This piece closes the nose of a small walking robot over its upright camera board and keeps that board plugged in. Sizes in mm; x = 0 on the middle line, nose toward −y, z up.
- Board: 27 wide, front face at y = −50.6, top at z = 25. It pulls out toward the nose.
- Camera, centred at z = 15.5: base 8.5 square between y = −52.4 and −54.5, barrel 8 in diameter, lens front at y = −57.7.
- Flash LED at x = 11.2, z = −3.6; it must shine freely. A memory card comes out upward, from a socket 14.6 wide in the middle of the board's front, which reaches to y = −52.4.
- Bulkhead behind: top at z = 25.28, rear face at y = −38.4, M2 screws at x = ±11.4, y = −41.5. The hood comes down afterwards under the same screws and leaves 0.96 above the bulkhead, 27.8 wide.
- Hood's front wall: y = −45 to −43.08, opening ±15.3; free room at z = 1.7 to 10.3, back to y = −41.3: in the bulkhead's flanks from x = ±11.4, where its roof rises at 45° to z = 14 at their front face, y = −45, and behind the wall to ±16.9.
- Pupils will pull at it. 50 a year.

The cover has to hold the board in, guard the lens and survive a pull, all without screws of its own. It is a PLA print, made top down with support under the tongue.

Inside, two pads overlap the board's side margins by 0.9 mm and stand 0.3 mm in front of it, so it can't creep out of its sockets. A cone of 17.6 to 11 mm stands 3 mm proud and ends 0.3 mm beyond the lens. It also gives the camera's pocket its strength, since that pocket leaves only 0.2 mm of the 1.4 mm front wall.

A tongue 0.96 mm thick reaches back over the bulkhead, and the hood's screws clamp it. So thin a tongue would bend if the nose were pulled, so two hooks reach behind the hood's front wall and take that pull. The cover ends at z = 0, above the LED, and a round notch of 6.5 mm radius opens the corner over it. A slot in the top passes the card.

The model, in FreeCAD:

```python
"""Camera cover."""

import FreeCAD as App
import Part
from FreeCAD import Vector

LAYER = 0.16
EDGE = 0.5
LEAD_IN = 0.3
FIT = 0.3  # a side, where a printed face slides past another
CLEAR_D = 2.3
RAMP = 2.4
DECK_Z = (-5.6, -RAMP)
NOSE_Y = -45
HOOD_TOP = DECK_Z[1] + 185 * LAYER
HOOD_WALL = 12 * LAYER
HOOD_SCREW = (11.4, -41.5)
BOSS_D = 5
BULKHEAD_TOP = HOOD_TOP - HOOD_WALL
COVER_W = 30
COVER_FRONT = -55
COVER_BACK = NOSE_Y - FIT
COVER_WALL = 1.4
COVER_PAD = (0.9, 4)  # overlap on the board, and lower end
TONGUE_T = 6 * LAYER
TONGUE_W = 2 * HOOD_SCREW[0] + BOSS_D
HOOK_X = COVER_W / 2 + 1.6
HOOK_Y = (NOSE_Y + HOOD_WALL + FIT, NOSE_Y + HOOD_WALL + FIT + 1.2)
HOOK_Z = (2, 10)
LENS_Z = 15.5
CONE_D = (17.6, 11)
CONE_H = 3
CONE_BLEND = 1
LENS_HOLE_D = 8.8
CARD_SLOT = [(7.5, -52.4), (7.5, -48.8), (10.5, -48), (10.5, -47.5), (7.5, -46.8)]  # its right half
LED_NOTCH = (11.5, -4.5, 6.5)  # x, z, radius
CAM_W = 27
CAM_Y = (-50.6, -49.4)
CARD_Y = -52.4
CAMERA_BASE = (8.5, 2.1)
SOCKET_H = 8.5
HEADER_H = 2.5
BULKHEAD_BACK = CAM_Y[1] + HEADER_H + SOCKET_H


def block(x, y, z):
    """A box between two values on each axis."""
    return Part.makeBox(abs(x[1] - x[0]), abs(y[1] - y[0]), abs(z[1] - z[0]), Vector(min(x), min(y), min(z)))


def about(size, middle=0):
    return (middle - size / 2, middle + size / 2)


def polygon(points):
    """A flat face with these corners."""
    return Part.Face(Part.makePolygon(points + points[:1]))


def hook_outline(x, play=0.0):
    """A hook of the camera cover, from the side; its top rises at 45 degrees, so that it prints."""
    back, low, high = HOOK_Y[1] + play, HOOK_Z[0] - play, HOOK_Z[1] + play
    outline = [(COVER_BACK, low), (back, low), (back, high), (COVER_BACK, high + back - COVER_BACK)]
    return polygon([Vector(x, y, z) for y, z in outline])


part = block(about(COVER_W), (COVER_FRONT, COVER_BACK), (0, HOOD_TOP))
corners = [e for e in part.Edges if e.BoundBox.ZLength > 1 and abs(e.CenterOfMass.y - COVER_FRONT) < 0.01]
corners = [e for e in corners if e.BoundBox.XLength < 0.01]
part = part.makeChamfer(EDGE, corners)
part = part.cut(block(about(CAM_W + 2 * FIT), (COVER_FRONT + COVER_WALL, COVER_BACK), (0, BULKHEAD_TOP)))
# pads just in front of the board's margins, which keep it plugged in
pads = []
for side in (1, -1):
    pads.append(block((side * (CAM_W / 2 - COVER_PAD[0]), side * (CAM_W / 2 + FIT)), (COVER_FRONT + COVER_WALL, CAM_Y[0] - FIT), (COVER_PAD[1], BULKHEAD_TOP)))

# the cone round the lens
cone = Part.makeCone(CONE_D[0] / 2, CONE_D[1] / 2, CONE_H, Vector(0, COVER_FRONT, LENS_Z), Vector(0, -1, 0))
part = part.multiFuse(pads + [cone]).removeSplitter()
part = part.cut(Part.makeCylinder(LENS_HOLE_D / 2, 2 * CONE_H + 1, Vector(0, COVER_FRONT - CONE_H - 0.5, LENS_Z), Vector(0, 1, 0)))
foot = [e for e in part.Edges if isinstance(e.Curve, Part.Circle) and abs(e.Curve.Radius - CONE_D[0] / 2) < 0.01]
part = part.makeFillet(CONE_BLEND, foot)
rim = [
    e for e in part.Edges
    if isinstance(e.Curve, Part.Circle)
    and abs(e.Curve.Radius - LENS_HOLE_D / 2) < 0.01
    and abs(e.Curve.Center.y - (COVER_FRONT - CONE_H)) < 0.01
]
part = part.makeChamfer(LEAD_IN, rim)
# a pocket for the camera's square base
pocket = CAMERA_BASE[0] + 2 * FIT
part = part.cut(block(about(pocket), (CARD_Y - CAMERA_BASE[1] - FIT, CARD_Y), about(pocket, LENS_Z)))

# notch over the flash LED, and the slot for the memory card
part = part.cut(Part.makeCylinder(LED_NOTCH[2], COVER_BACK - COVER_FRONT, Vector(LED_NOTCH[0], COVER_FRONT, LED_NOTCH[1]), Vector(0, 1, 0)))
slot = CARD_SLOT + [(-x, y) for x, y in reversed(CARD_SLOT)]
part = part.cut(polygon([Vector(x, y, BULKHEAD_TOP) for x, y in slot]).extrude(Vector(0, 0, HOOD_WALL)))

# the tongue that the hood's screws clamp
tongue = block(about(TONGUE_W - 2 * FIT), (COVER_BACK, BULKHEAD_BACK), (BULKHEAD_TOP, BULKHEAD_TOP + TONGUE_T))
for side in (1, -1):
    tongue = tongue.cut(Part.makeCylinder(CLEAR_D / 2, TONGUE_T, Vector(side * HOOD_SCREW[0], HOOD_SCREW[1], BULKHEAD_TOP)))
part = part.fuse(tongue)

# hooks behind the hood's jambs, so that a pull on the nose doesn't bend the tongue
for side in (1, -1):
    hook = hook_outline(side * (CAM_W / 2 + FIT)).extrude(Vector(side * (COVER_W / 2 - CAM_W / 2 - FIT), 0, 0))
    barb = [(COVER_W / 2, HOOK_Z[0]), (HOOK_X, HOOK_Z[0]), (HOOK_X, HOOK_Z[1] - HOOK_X + COVER_W / 2), (COVER_W / 2, HOOK_Z[1])]
    barb = polygon([Vector(side * x, HOOK_Y[0], z) for x, z in barb]).extrude(Vector(0, HOOK_Y[1] - HOOK_Y[0], 0))
    part = part.multiFuse([hook, barb])

result = part.removeSplitter()
Part.show(result)
```
